Flexible filling for the eye of a suspension damper, between a bolted sleeve and the eye's ring.

- Datum: the middle of the eye, on its axis.
- Sleeve: steel tube 17.46 outside, 32 long, clamped between bracket jaws 32 apart. It doesn't turn.
- Ring: bore 28.9, outside 34.9, 26 wide, with 1 mm chamfers at the bore. Sleeve and filling go into it together from one side, after the ring is painted.
- Radial load: 1,100 N standing, 3,000 N peak.
- The ring rocks 10° each way about the sleeve. No grease, no squeak.
- The filling must stay in place sideways without a further part.
- Water, salt, −20 to 40 °C.
- 60,000 a year.

Twist without sliding calls for rubber held fast on both faces. Natural rubber of 60 Shore A is vulcanised onto the sleeve in the mould and squeezed into the ring. At 10° the shear at the sleeve is 2 × 0.175 / (1 − 0.364) = 55%.

The waist is a barrel. Its middle 12 mm is moulded 0.7 mm a side over the ring's bore, which gives the grip. Towards the ends it falls to 1.5 mm under the bore. That leaves room for the squeezed rubber, and for the leading flange as it folds on its way through.

A flange at each end, 34 across, traps the ring sideways and stays inside its outline. The bush is moulded 30 wide, 2 mm short of the sleeve, because the squeeze pushes rubber outward. Once the relief has filled, about 300 mm³ is left over for two end faces of 670 mm² each. I estimate that each end swells 0.2 mm and stays some 0.8 mm short of the sleeve's, clear of the jaws; this and the grip are to be tested. Flange edges are rounded 0.7 mm.

The model, in CadQuery:

```python
"""Eye bush. As moulded on its sleeve, before it is squeezed into the ring."""

import cadquery as cq

RING_D = 34.925
RING_WALL = 3
RING_W = 26
BUSH_FLANGE_D, BUSH_W, BUSH_CROWN, BUSH_EDGE = 34, 30, 0.4, 0.7  # as moulded: in the ring it swells a little, but stays short of its sleeve
BUSH_SQUEEZE, BUSH_LAND = 0.7, 12  # the middle of the waist is moulded so much a side over the ring's bore
BUSH_RELIEF = 1.5  # and its ends so much under, as room for the squeezed rubber and the folding flange
SLEEVE_D = 17.462

bore, ring = SLEEVE_D / 2, RING_D / 2 - RING_WALL
upper = [
    (ring + BUSH_SQUEEZE, BUSH_LAND / 2),
    (ring - BUSH_RELIEF, RING_W / 2),
    (BUSH_FLANGE_D / 2, RING_W / 2),
    (BUSH_FLANGE_D / 2, BUSH_W / 2 - BUSH_CROWN),
    (bore, BUSH_W / 2),
]
lower = [(x, -z) for x, z in reversed(upper)]

bush = (
    cq.Workplane("XZ")
    .polyline(upper + lower)
    .close()
    .revolve(360, (0, 0), (0, 1))
    .edges(cq.selectors.RadiusNthSelector(-1))  # the rims of both flanges
    .fillet(BUSH_EDGE)
)

result = bush
```
